The fixed foot of a SCARA arm holds the shoulder drive and takes in its cables. Origin: shoulder axis at the underside, x forward.

- Below: a steel plate with M8 threads at (±55, ±64) and 6 mm dowels at (0, ±69).
- Above, at z = 143: a drive flange with a 92 mm spigot and six M5 screws on a 106 mm circle, from 30° in steps of 60°. Its 60 mm square motor hangs down to z = 49 and goes in from above.
- Also on top: M10 stop buffers 75 mm from the axis at ±157°, an M5 x 0.5 sensor at (-72, 0) and an M25 x 1.5 conduit gland at (-106, 0).
- Behind, at x = -124: a connector plate with M4 screws at y = ±33, z = 26 and 106.

The arm tips it with up to 150 N m; a buffer takes 1,000 N. Dry hall, 120 a year.

A column, a cable box and a foot in one piece suit a sand casting: 120 a year pay for a pattern but hardly for a die. A356 casts well and machines cleanly.

The hollow opens downward with 1° of draft, so its core is simple. The column's wall is about 11.5 mm and the box's sides 14.5. The tipping moment puts only 150/0.11/2 = 680 N on each of two foot bolts; threads and casting set the thickness. The 17 mm roof gives the M10 buffers' screws their full 15 mm of thread, and also holds sensor and gland.

The 92 mm bore passes the motor, which is 82 mm across its corners. The M5 threads lie midway in the ring round it, with 4.5 mm on either side.

Behind, a 52 x 88 mm window gives access to the connectors. Underneath, one dowel has a round hole and the other a slot 6.04 mm wide, so the pins' spacing may vary.

The model, in build123d:

```python
"""Base."""

import math
from functools import cache
from build123d import *

PITCH = {2.5: 0.45, 3: 0.5, 4: 0.7, 5: 0.8, 6: 1.0, 8: 1.25, 10: 1.5, 12: 1.75, 16: 2.0}
CLEAR = {3: 3.4, 4: 4.5, 5: 5.5, 6: 6.6, 8: 9, 12: 13.5}
DRILL_POINT = 140
LEAD_IN = 0.5
DOWEL_PLAY, DOWEL_TRAVEL = 0.04, 1  # of two dowels, the second goes into a slot that points at the first
CUT = Mode.SUBTRACT
UNIT = {"x": Vector(1, 0, 0), "y": Vector(0, 1, 0), "z": Vector(0, 0, 1)}
CENTRE = ((0, 0),)


def polar(r, angle, about=(0, 0)):
    return about[0] + r * math.cos(math.radians(angle)), about[1] + r * math.sin(math.radians(angle))


def bolt_circle(d, angles, about=(0, 0)):
    """Places on a circle: at the angles given, or so many at even steps."""
    return [polar(d / 2, a, about) for a in ([360 * k / angles for k in range(angles)] if isinstance(angles, int) else angles)]


def corners(dx, dy, about=(0, 0)):
    return [(about[0] + sx * dx, about[1] + sy * dy) for sx, sy in ((1, 1), (-1, 1), (-1, -1), (1, -1))]


def both_sides(x, y):
    return [(x, y), (x, -y)]


def oblong(x0, x1, y0, y1, r=0):
    with BuildSketch() as s, Locations(((x0 + x1) / 2, (y0 + y1) / 2)):
        if r:
            RectangleRounded(abs(x1 - x0), abs(y1 - y0), r)
        else:
            Rectangle(abs(x1 - x0), abs(y1 - y0))
    return s.sketch


def rounds(d, at=CENTRE):
    with BuildSketch() as s, Locations(*at):
        Circle(d / 2)
    return s.sketch


def slots(width, travel, at, angle=0):
    with BuildSketch() as s, Locations(*at):
        SlotCenterToCenter(travel, width, rotation=angle)
    return s.sketch


def dowel_slot(d, dowels):
    """Width, travel, place and angle of the slot for the second dowel."""
    (x0, y0), (x1, y1) = dowels
    return d + DOWEL_PLAY, DOWEL_TRAVEL, (x1, y1), math.degrees(math.atan2(y1 - y0, x1 - x0))


def outline(points, r=0):
    """A polygon, with its corners rounded if r is given."""
    turn = sum(a[0] * b[1] - b[0] * a[1] for a, b in zip(points, [*points[1:], points[0]]))
    with BuildSketch() as s:
        Polygon(*(points if turn > 0 else points[::-1]), align=None)
        if r:
            fillet(s.vertices(), r)
    return s.sketch


def sharp(sketch):
    """The corners of a sketch at which its edges don't run smoothly into each other."""
    ways = lambda v: [e % k for e in sketch.edges() for k in (0, 1) if (e @ k - Vector(v)).length < 1e-4]
    return [v for v in sketch.vertices() if abs(Vector.dot(*ways(v))) < 0.99]


def plane_at(level, along):
    """Sketch plane across an axis; its coordinates are the two other axes in the order x, y, z."""
    return {"x": Plane.YZ.offset(level), "y": Plane.XZ.offset(-level), "z": Plane.XY.offset(level)}[along]


def pad(sketch, start, end, along="z", mode=Mode.ADD, taper=0):
    faces = (plane_at(start, along) * sketch).faces()
    way = UNIT[along] * math.copysign(1, end - start)
    extrude([f if f.normal_at().dot(way) > 0 else -f for f in faces], abs(end - start), taper=taper, mode=mode)


def pocket(sketch, start, end, along="z", taper=0):
    pad(sketch, start, end, along, CUT, taper)


def boss(d, start, end, at=CENTRE, along="z", taper=0):
    pad(rounds(d, at), start, end, along, taper=taper)


def bore(d, start, end, at=CENTRE, along="z"):
    pocket(rounds(d, at), start, end, along)


def seat(level, at=(0, 0), along="z", way=1):
    """A place on a face, with its z axis along (way = 1) or against the axis."""
    return Location(Plane(plane_at(level, along).from_local_coords(at), z_dir=UNIT[along] * way))


def turned(profile, mode=Mode.ADD, places=(Location(),)):
    """A profile of (radius, height) points, revolved about the z axis of each place."""
    shape = Solid.revolve((Plane.XZ * outline(profile)).face(), 360, Axis.Z)
    add([shape.moved(place) for place in places], mode=mode)


def point_length(d):
    return d / 2 / math.tan(math.radians(DRILL_POINT / 2))


def tap_drill(m, pitch=None):
    return round((m - (pitch or PITCH[m])) * 20) / 20


def run_out(m):
    return 2 * PITCH[m]


def drilled(d, face, depth, at=CENTRE, along="z"):
    """A blind hole with the drill's point; the sign of depth gives its way."""
    turned([(0, 0), (d / 2, 0), (d / 2, abs(depth)), (0, abs(depth) + point_length(d))], CUT, [seat(face, p, along, math.copysign(1, depth)) for p in at])


def tapped(m, face, depth, at=CENTRE, along="z"):
    """A blind thread, drilled deeper than it is tapped."""
    r, deep = tap_drill(m) / 2, abs(depth) + run_out(m)
    turned([(0, 0), (m / 2, 0), (m / 2, abs(depth)), (r, abs(depth)), (r, deep), (0, deep + point_length(2 * r))], CUT, [seat(face, p, along, math.copysign(1, depth)) for p in at])


def countersink(d, face, way, at=CENTRE, along="z", inner=0):
    """A 90 degree cone that opens to d at the face."""
    turned([(0, 0), (d / 2, 0), (inner / 2, (d - inner) / 2), *([(0, (d - inner) / 2)] if inner else [])], CUT, [seat(face, p, along, way) for p in at])


def lead_in(d, face, way, at=CENTRE, along="z"):
    countersink(d + 2 * LEAD_IN, face, way, at, along, inner=d - 0.2)


def slot_for_dowel(width, travel, at, angle, depth):
    """In the underside, at z = 0."""
    pocket(slots(width, travel, [at], angle), 0, depth)


def edges_at(part, level, axis=Axis.Z):
    return part.edges().filter_by_position(axis, level - 0.01, level + 0.01)


CAST_FILLET = 2.5
THREAD_DEPTH = dict(panel=7.1, flange=8.7, dog=7.5, motor=9.1, elbow_motor=8.1, tower=12.1, pillar=9.1, cover=6.8)
BASE_H, BASE_R, BASE_BORE, BASE_DRAFT = 143, 60, 92, 1
FOOT_HALF, FOOT_T, FOOT_R = (70, 76), 15, 10
BASE_BOLTS = corners(55, 64)
BASE_DOWELS, BASE_DOWEL, BASE_DOWEL_DEPTH = both_sides(0, 69), (6, 16), 9
BASE_SLOT = dowel_slot(BASE_DOWEL[0], BASE_DOWELS)
BASE_WALL = 10
BOX_WALL, BOX_FACE, BOX_HALF, BOX_R, BOX_ROOF = 13, -124, 52, 10, 17  # the box for the harness
BOX_STOCK = 2
BOX_WINDOW = (-26, 26, 20, 108, 7)
BOX_SCREWS = corners(33, 40, (0, 66))
BASE_GLAND_AT = (-106, 0)
GLAND_THREAD = 25
HARNESS_WAY = 22  # from the gland down to the window
SHOULDER_STOP_R = 75
SHOULDER_BUMPERS = bolt_circle(2 * SHOULDER_STOP_R, (157, -157))
FLANGE_SCREWS = bolt_circle(106, (30, 90, 150, 210, 270, 330))
SENSOR_D = 5
SHOULDER_SENSOR_AT = (-72, 0)
SHOULDER_SLEEVE = (28, 10, 5)  # diameter, screw, and height of the bush under its head: the arm's cast underside passes 6 above


def slope(angle):
    return math.tan(math.radians(angle))


def inner_corners(part, level):
    """The edges at which something rises from, or hangs under, a flat face at that level."""
    flats = [f for f in part.faces().filter_by(GeomType.PLANE) if abs(f.normal_at().Z) > 0.999 and abs(f.center().Z - level) < 0.01]
    return [e for f in flats for e in f.edges() if any(part.part.is_inside(e @ 0.5 + f.normal_at() * 0.3 + (e % 0.5).cross(f.normal_at()) * side) for side in (-0.3, 0.3))]


def base_outside(stock=0):
    """Column, harness box and foot; stock lies on the faces that are milled."""
    flare = slope(BASE_DRAFT) * (BASE_H + stock)
    with BuildPart() as p:
        boss(2 * (BASE_R + flare), -stock, BASE_H + stock, taper=BASE_DRAFT)
        pad(oblong(BOX_FACE - BOX_STOCK - flare, 0, -BOX_HALF - flare, BOX_HALF + flare, BOX_R), -stock, BASE_H + stock, taper=BASE_DRAFT)
        pad(oblong(-FOOT_HALF[0], FOOT_HALF[0], -FOOT_HALF[1], FOOT_HALF[1], FOOT_R), -stock, FOOT_T, taper=BASE_DRAFT)
        fillet(inner_corners(p, FOOT_T), CAST_FILLET)
    return p.part


def base_hollow(stock=0):
    """The room for the motor and the harness, open underneath, and the flange's bore."""
    roof = BASE_H - BOX_ROOF
    with BuildSketch() as plan:
        Circle(BASE_R - BASE_WALL + 1)
        add(oblong(BOX_FACE + BOX_WALL - 1, -10, BOX_WALL - BOX_HALF - 1, BOX_HALF - BOX_WALL + 1, 8))
        fillet(sharp(plan), 10)
    with BuildPart() as p:
        pad(plan.sketch, -stock, roof, taper=BASE_DRAFT)
        fillet(edges_at(p, roof), CAST_FILLET)
        boss(BASE_BORE - 2 * stock, roof, BASE_H + stock, taper=2 * bool(stock))
    return p.part


@cache
def make_base():
    with BuildPart() as p:
        add(base_outside())
        add(base_hollow(), mode=CUT)
        pocket(oblong(-70, 70, -1, BASE_H + 1), BOX_FACE, BOX_FACE - 10, "x")
        pocket(oblong(*BOX_WINDOW), BOX_FACE, BOX_FACE + BOX_WALL + 3, "x")
        tapped(4, BOX_FACE, THREAD_DEPTH["panel"], BOX_SCREWS, "x")
        lead_in(BASE_BORE, BASE_H, -1)
        tapped(5, BASE_H, -THREAD_DEPTH["flange"], FLANGE_SCREWS)
        bore(SHOULDER_SLEEVE[1], BASE_H - BOX_ROOF, BASE_H, SHOULDER_BUMPERS)
        bore(SENSOR_D, BASE_H - BOX_ROOF, BASE_H, [SHOULDER_SENSOR_AT])
        bore(GLAND_THREAD, BASE_H - BOX_ROOF, BASE_H, [BASE_GLAND_AT])
        bore(HARNESS_WAY, BOX_WINDOW[3], BASE_H, [BASE_GLAND_AT])
        bore(CLEAR[8], 0, FOOT_T, BASE_BOLTS)
        drilled(BASE_DOWEL[0], 0, BASE_DOWEL_DEPTH, BASE_DOWELS[:1])
        slot_for_dowel(*BASE_SLOT, BASE_DOWEL_DEPTH)
    return p.part


result = make_base()
```
